Needed: the housing for the two bearings of a screwdriver's output shaft, which hangs from a moving carriage.

Heights in mm from the top of the carriage's shelf, minus toward the screw.

- Shelf: 7.5 thick, with a Ø25.0 bore.
- On top lies a part bolted to the shelf, with a recess Ø28.0 and 2.46 deep over the bore. Its own bore is Ø25.
- Bearings 12 x 21 x 5: one from -5 to 0, the other from -44 to -39. A Ø14.5 spacer turns between them.
- A shaft seal, 12 x 21 x 4, from -51 to -47; a circlip turns just behind it.
- A plastic collar of Ø25.1 bore is pushed on from the front by hand. A 22 x 2 O-ring at -19 must seal it, snapping into a Ø25.5 seat in the collar.
- Thrust: 45 N toward the shelf. Drive torque passes elsewhere.
- Every gram moves with the carriage. 1,000 a year.

All the surfaces are round and the load is small, so this is a turned sleeve in 6061-T6, which also keeps the carriage light.

It is 53.5 mm long and 24.98 across, an easy fit in the shelf. Both ends are bored to 21 mm for the bearings, and the front one also for the seal. Between them the bore narrows to 18.5. That leaves a 1.25 mm shoulder behind each outer ring and 2 mm round the spacer. The front shoulder takes the 45 N thrust.

A flange 27.98 across and 2.5 thick lies on the shelf. The recess above it is 2.46 deep, so drawing down the upper part nips the flange by 0.04 mm. No screws of its own are needed.

The O-ring's groove is 22.2 mm at the root and 2.65 wide. In the collar's 25.5 seat this leaves 1.65 mm for a 2 mm cord, a squeeze of 17.5 %. The wall under the groove is still 1.85 mm.

The part in CadQuery (millimetres):

```python
"""Quill. It is built with z = 0 at its front end and z toward the shelf, whose top is at z = 51.
Names that end in _Z are heights in the whole tool, where the quill's front end is at 94 and the shelf's top at 145."""

import cadquery as cq

LEAD_IN = 0.4
SHANK_BEARING = (12, 21, 5)
SHELF_Z = 137.5
SHELF_T = 7.5
SHELF_TOP = SHELF_Z + SHELF_T
QUILL_Z, QUILL_D, QUILL_BORE, QUILL_FLANGE_D, QUILL_FLANGE_T = 94, 25, 18.5, 28, 2.5
SHANK_BEARINGS_Z = (101, 140)
COLLAR_SEAL_Z = 126
COLLAR_SEAL_ROOT = 22.2
COLLAR_SEAL_W = 2.65


def turned(*points):
    """A round piece from its half section, given as (diameter, z) points."""
    return cq.Workplane("XZ").polyline([(d / 2, z) for d, z in points]).close().revolve(360, (0, 0, 0), (0, 1, 0))


def groove(root, z, width, top=100):
    """A square groove between two diameters."""
    return turned((root, z), (top, z), (top, z + width), (root, z + width))


shelf, (low, high) = SHELF_TOP - QUILL_Z, (z - QUILL_Z for z in SHANK_BEARINGS_Z)
top, d, (_, race, width), c = shelf + QUILL_FLANGE_T, QUILL_D - 0.02, SHANK_BEARING, LEAD_IN
quill = turned((race, c), (race + 2 * c, 0), (d - 2 * c, 0), (d, c), (d, shelf), (QUILL_FLANGE_D - 0.02, shelf), (QUILL_FLANGE_D - 0.02, top - c),
               (QUILL_FLANGE_D - 0.02 - 2 * c, top), (race + 2 * c, top), (race, top - c), (race, high), (QUILL_BORE, high),
               (QUILL_BORE, low + width), (race, low + width))
quill = quill.cut(groove(COLLAR_SEAL_ROOT, COLLAR_SEAL_Z - QUILL_Z - COLLAR_SEAL_W / 2, COLLAR_SEAL_W))

result = quill
```
